A 48 mm cable conduit starts its climb up a robot arm from the turning disc at the base. I need the bracket that holds its lower end above the slot where the cables come through.

Datum: the turning axis and the disc's top face; x is across, minus y is forward. The conduit's axis is upright at x −277, y −172. Its flange needs a 60 mm hole and M5 screws on a 62 mm square. The disc's slot lies within x −310 to −224 and y −202 to −104. M6 threads in the disc are at (−290, −257), (−160, −257), (−290, −87) and (−220, −87).

The column's foot, 25 mm high, has a radius of 205 mm, cut flat at x −201; above it the column's side is at x −122. The conduit tugs sideways as the arm swings. Splashes of coolant. 1,200 a year.

The conduit tugs sideways on a flange that must stand clear above the slot, so I bridge the slot with a hat section: two feet, two walls and a top, from one piece of 3 mm mild steel. It is 50 mm high and 192 mm long, with walls 142 mm apart outside and feet of 24 mm.

The top passes over the column's foot and ends at x −132, 10 mm from the column's side. The front wall runs the full length. The rear wall would hit the foot, so it and its own foot stop at x −202, and the blank is notched there.

Four 7 mm holes match the disc's threads. The top has the 60 mm opening and four 5.5 mm holes for the conduit's flange. The blank is laser-cut, bent four times at an inside radius of 3 mm, feet first, and painted.

The part in FreeCAD (millimetres):

```python
"""Conduit hood. It stands on z = 0, the disc's top face; its x is the brief's y + 267, and its y is the brief's -x."""

import FreeCAD as App
import Part
from FreeCAD import Vector


def grid(us, vs):
    return [(u, v) for u in us for v in vs]


def moved(spots, at):
    return [(u + at[0], v + at[1]) for u, v in spots]


CLEAR = {3: 3.4, 4: 4.5, 5: 5.5, 6: 6.6, 8: 9, 10: 11, 12: 13.5, 16: 17.5, 20: 22}
CONDUIT_HOLE = 60
FITTING = (78, 6, 62)  # conduit flange: square, thickness, screw spacing
FITTING_HOLES = grid((-FITTING[2] / 2, FITTING[2] / 2), (-FITTING[2] / 2, FITTING[2] / 2))
RISER = (-277, -172)
HOOD = (-324, -132, -243, -101, 50, 3, 24)  # x, x, front, back, height, thickness, foot
HOOD_NOTCH = -202  # its back wall ends here, at the column's flange
HOOD_SCREWS = grid((-290, -160), (HOOD[2] - 14,)) + grid((-290, -220), (HOOD[3] + 14,))


def corners(points):
    """The outline of a polygon whose corners are (u, v) or (u, v, radius)."""
    bends = []
    for before, corner, after in zip(points[-1:] + points[:-1], points, points[1:] + points[:1]):
        here = Vector(corner[0], corner[1], 0)
        if len(corner) < 3:
            bends.append((here, None, here))
            continue
        r = corner[2]
        a = (Vector(before[0], before[1], 0) - here).normalize()
        b = (Vector(after[0], after[1], 0) - here).normalize()
        centre = here + (a + b) * (r / a.cross(b).Length)
        start = here + a * (centre - here).dot(a)
        end = here + b * (centre - here).dot(b)
        middle = centre + (here - centre).normalize() * r
        bends.append((start, middle, end))
    edges = []
    for (start, middle, end), following in zip(bends, bends[1:] + bends[:1]):
        if middle is not None:
            edges.append(Part.Arc(start, middle, end).toShape())
        edges.append(Part.LineSegment(end, following[0]).toShape())
    return Part.Wire(edges)


x0, x1, front, back, height, t, foot = HOOD
along = lambda y: y - front + foot
wall0, wall1, end = along(front), along(back), along(back) + foot

# The bent sheet's section, from the front foot over the top to the back foot
section = Part.Face(corners([
    (0, 0), (wall0 + t, 0, 2 * t), (wall0 + t, height - t, t),
    (wall1 - t, height - t, t), (wall1 - t, 0, 2 * t), (end, 0),
    (end, t), (wall1, t, t), (wall1, height, 2 * t),
    (wall0, height, 2 * t), (wall0, t, t), (0, t),
]))
section.Placement = App.Placement(Vector(0, -x0, 0), App.Rotation(Vector(1, 0, 0), 90))
sheet = section.extrude(Vector(0, x0 - x1, 0))

# Its outline from above, with the notch in the back wall
notch = wall1 - 2 * t - 4
plan = Part.Face(corners([
    (0, -x1, 5), (notch, -x1, 5), (notch, -HOOD_NOTCH, 3),
    (end, -HOOD_NOTCH, 5), (end, -x0, 5), (0, -x0, 5),
]))
plan.translate(Vector(0, 0, -1))
hood = sheet.common(plan.extrude(Vector(0, 0, height + 2)))

holes = [(CONDUIT_HOLE, RISER)]
holes += [(7, spot) for spot in HOOD_SCREWS]
holes += [(CLEAR[5], spot) for spot in moved(FITTING_HOLES, RISER)]
for d, (x, y) in holes:
    hood = hood.cut(Part.makeCylinder(d / 2, height + 2, Vector(along(y), -x, -1)))

result = hood.removeSplitter()
Part.show(result)
```
